Something must meet the gate or the ground before the camera lens does. Design the nose piece of a 635 g racing quadcopter that may hit at 10 m/s.

Datum: craft centre, x forward, z = 0 at the lower deck's upper face.

- Two posts, 5 mm across and 30 mm high, at (68.5, ±13.5). The upper deck, 2 mm thick, must seat on them; its front edge is at x = 73.5.
- The lower deck ends at x = 75.5.
- The lens, 16.6 mm across, reaches 29 mm from a pivot at (50, 0, 15) and tilts 15° to 45° up. Its farthest point is x = 80.2.
- Propellers sweep past at y = ±20.5, 17 to 25 mm up.

It goes on from above before the upper deck. We cannot print elastic filament. 100 a year.

One PETG print slides over both posts and needs no screws. Its two sleeves are 8.6 mm across, which leaves 18.4 mm between them for the lens and 2.7 mm or more to the propellers. At 29.8 mm high they let the upper deck seat on metal.

A cheek 3.5 mm thick stands ahead of each post and reaches x = 80.5. That is only 0.3 mm beyond the lens at its lowest tilt, and the sleeves' play on the posts can take 0.2 mm of it. So the cheeks touch a flat surface first, but not a stick, and they save the lens only from a gentle knock: at 10 m/s the craft carries 32 J, and to stop it within 0.3 mm would take over 100 kN. That misses the brief. Cheeks and chin must both reach x = 85.5, with the chin thickened downward to 3 mm: then a wall or, with the craft level, an upright pole meets the print 5 mm before the lens. The end of a stick can still pass between the cheeks, and to stop 32 J within 5 mm still takes about 6 kN, more than I trust the PETG to bear. The cheeks rise 1 mm above the upper deck and stand ahead of its front edge too.

A thin sloping chin joins them under the lens, 0.4 mm clear at 15°. A wall 10.8 mm high and 2 mm thick closes the nose below. PETG does not give like rubber: at 10 m/s I expect this part to crack and be replaced, and the lens to take part of the blow. Keep a spare of each, and check the lens after every such hit.

CAD program (CadQuery, mm):

```python
"""Nose bumper. Here z = 0 lies 8 mm below the lower deck's upper face, which is at z = DECK."""

import cadquery as cq

PLATE_Z = 4
PLATE_T = 4
POST_D, POST_H, POST_Y = 5, 30, 13.5
POST_X = (-63.5, -27, 27, 68.5)
DECK = PLATE_Z + PLATE_T
NOSE_X = 75.5
END_W = 12
PRINT_PLAY = 0.2
SLEEVE_D, POST_BORE = 8.6, POST_D + 2 * PRINT_PLAY
SLEEVE_H = POST_H - PRINT_PLAY  # the top plate seats on the posts, not on the prints
BUMPER_WALL_H = 10.8
BUMPER_CHEEK = [(70, 16), (80.5, 21), (80.5, 28), (78.5, 35), (74.5, 41), (73.7, 41), (73.7, DECK + SLEEVE_H), (70, DECK + SLEEVE_H)]
CHIN = [(71, 17.2), (72.8, 17.2), (79, 20.4), (79, 21.4), (77.6, 21.4), (71, 18.2)]
BUMPER_CHEEK_Y = (11.5, 15)
POSTS = [(x, s * POST_Y) for x in POST_X for s in (-1, 1)]  # right, left


def both_sides(half):
    """An outline from its left half."""
    return half + [(x, -y) for x, y in reversed(half) if y]


corners = POSTS[6:]
deck = cq.Workplane("XY", origin=(0, 0, DECK))

bumper = deck.pushPoints(corners).circle(SLEEVE_D / 2).extrude(SLEEVE_H)
wall = (
    cq.Workplane("XY", origin=(0, 0, DECK))
    .polyline(both_sides([(POST_X[3] + 2.5, POST_Y), (NOSE_X - 1.5, END_W / 2)]))
    .offset2D(1)
    .extrude(BUMPER_WALL_H)
)
bumper = bumper.union(wall)

for y in (BUMPER_CHEEK_Y[1], -BUMPER_CHEEK_Y[0]):
    cheek = (
        cq.Workplane("XZ", origin=(0, y, 0))
        .polyline(BUMPER_CHEEK)
        .close()
        .extrude(BUMPER_CHEEK_Y[1] - BUMPER_CHEEK_Y[0])
        .edges("|Y")
        .filter(lambda e: e.Center().x > NOSE_X)
        .fillet(2)
    )
    bumper = bumper.union(cheek)

# the chin joins the cheeks under the lens
chin = cq.Workplane("XZ").polyline(CHIN).close().extrude(BUMPER_CHEEK_Y[0], both=True)
bores = (
    cq.Workplane("XY", origin=(0, 0, DECK))
    .pushPoints(corners)
    .circle(POST_BORE / 2)
    .extrude(POST_H)
)

result = bumper.union(chin).cut(bores)
```
